- Belt pulley on the hollow input of the reducer that turns a wafer robot's turret.
- Datum: the input's end face, which looks down. The input has a Ø34 mm outside, a Ø21 mm bore and six M3 threads, 4.5 mm deep, on Ø27.5 mm.
- Belt: round teeth at 5 mm pitch, 9 mm wide, its middle 3.5 mm below the datum. The motor's pulley has 24 teeth and two flanges.
- Speed: 3000 rpm at the motor must give 2000 rpm here, in both directions.
- Torque: the turret's 56 N m peak over a 50:1 reducer of about 75% efficiency, or 1.5 N m.
- A fixed cable tube of Ø19 mm passes through the middle.
- Room: reducer housing 6 mm above the datum, a fixed arm 10.5 mm below it.
- ISO class 1 air; 300 a year.

Going from 3000 to 2000 rpm with 24 teeth on the motor takes 36 teeth here. On their 28.6 mm pitch radius, 1.5 N m pulls the belt with only 52 N, so aluminium is enough. The 6061-T6 is hard anodised against wear by the belt.

The pulley is 11 mm long, 1 mm more than the belt on each side. It needs no flanges, because the motor's pulley has them. The grooves have the belt tooth's own width, so the belt has no play in them when it reverses.

A 2 mm deep register fits over the Ø34 mm input and centres the pulley. Register and tooth tips are turned in one chucking, so the teeth run true.

The fixed arm is only 1.5 mm below the pulley. The screw heads therefore lie in a 3 mm recess. That leaves a 6 mm web, through which M3 × 10 screws reach 4 mm into the input's threads.

The Ø21 mm bore continues the reducer's and leaves 1 mm round the cable tube.

CAD program (FreeCAD, mm):

```python
"""Turn input pulley."""

import math
import FreeCAD as App
import Part
from FreeCAD import Vector

FIT = 0.04
CLEAR = {2: 2.4, 2.5: 2.9, 3: 3.4, 4: 4.5, 5: 5.5, 6: 6.6, 8: 9}
BELT_PITCH = 5
BELT_CORD = 0.57
TOOTH_W = 3.05
TOOTH_FLANK = 6
GROOVE_DEPTH = 2.1
GROOVE_TIP = 0.45


def circle_of(pcd, count):
    angles = [math.tau * k / count for k in range(count)]
    return [(pcd / 2 * math.cos(a), pcd / 2 * math.sin(a)) for a in angles]


TURN_GEAR = dict(bore=21, in_d=34, in_pcd=27.5)
INPUT_W, INPUT_PILOT, INPUT_RECESS = 11, 2, 3  # width, depth of the register, depth of the screws' recess


def input_holes(gear):
    return circle_of(gear["in_pcd"], 6)


TURN_TEETH = (36, 24)


def disc(d, z0, z1, at=(0, 0)):
    return Part.makeCylinder(d / 2, z1 - z0, Vector(*at, z0))


def pitch_r(teeth):
    return teeth * BELT_PITCH / math.tau


def toothed(teeth):
    """The section of an HTD 5M pulley with a groove on +x."""
    tip = pitch_r(teeth) - BELT_CORD
    radius, flank = TOOTH_W / 2, math.radians(TOOTH_FLANK)
    along = Vector(math.cos(flank), math.sin(flank), 0)
    normal = Vector(-math.sin(flank), math.cos(flank), 0)

    # Upper half of the groove: round root, straight flank, rounded tip
    root = Vector(tip - GROOVE_DEPTH, 0, 0)
    foot = Vector(tip - GROOVE_DEPTH + radius, 0, 0) + normal * radius
    base = foot + normal * GROOVE_TIP
    b = base.dot(along)
    run = -b + math.sqrt(b ** 2 - base.dot(base) + (tip - GROOVE_TIP) ** 2)
    center = base + along * run
    outward = center * (1 / center.Length)
    middle = outward - normal
    flank_end = foot + along * run
    tip_mid = center + middle * (GROOVE_TIP / middle.Length)
    tip_end = outward * tip

    def low(p):
        return Vector(p.x, -p.y, 0)

    edges = []
    for k in range(teeth):
        def turn(p, angle=360 * k / teeth):
            return App.Rotation(Vector(0, 0, 1), angle).multVec(p)

        next_start = turn(low(tip_end), 360 * ((k + 1) % teeth) / teeth)
        land_mid = turn(Vector(tip, 0, 0), 360 * (k + 0.5) / teeth)
        edges += [
            Part.Arc(turn(low(tip_end)), turn(low(tip_mid)), turn(low(flank_end))).toShape(),
            Part.LineSegment(turn(low(flank_end)), turn(low(foot))).toShape(),
            Part.Arc(turn(low(foot)), turn(root), turn(foot)).toShape(),
            Part.LineSegment(turn(foot), turn(flank_end)).toShape(),
            Part.Arc(turn(flank_end), turn(tip_mid), turn(tip_end)).toShape(),
            Part.Arc(turn(tip_end), land_mid, next_start).toShape(),
        ]
    return Part.Face(Part.Wire(edges))


gear = TURN_GEAR
teeth = TURN_TEETH[0]

section = toothed(teeth)
section.translate(Vector(0, 0, INPUT_PILOT - INPUT_W))
pulley = section.extrude(Vector(0, 0, INPUT_W))
pulley = pulley.cut(disc(gear["in_d"] + FIT, 0, INPUT_PILOT))
pulley = pulley.cut(disc(gear["in_pcd"] + 7.5, INPUT_PILOT - INPUT_W, INPUT_PILOT - INPUT_W + INPUT_RECESS))
pulley = pulley.cut(disc(gear["bore"], -INPUT_W, 0))
for p in input_holes(gear):
    pulley = pulley.cut(disc(CLEAR[3], -INPUT_W, 0, p))

rim = [e for e in pulley.Edges if isinstance(e.Curve, Part.Circle)
       and abs(2 * e.Curve.Radius - gear["in_d"] - FIT) < 0.01
       and abs(e.Curve.Center.z - INPUT_PILOT) < 0.01]
pulley = pulley.makeChamfer(0.3, rim)

result = pulley
Part.show(result)
```
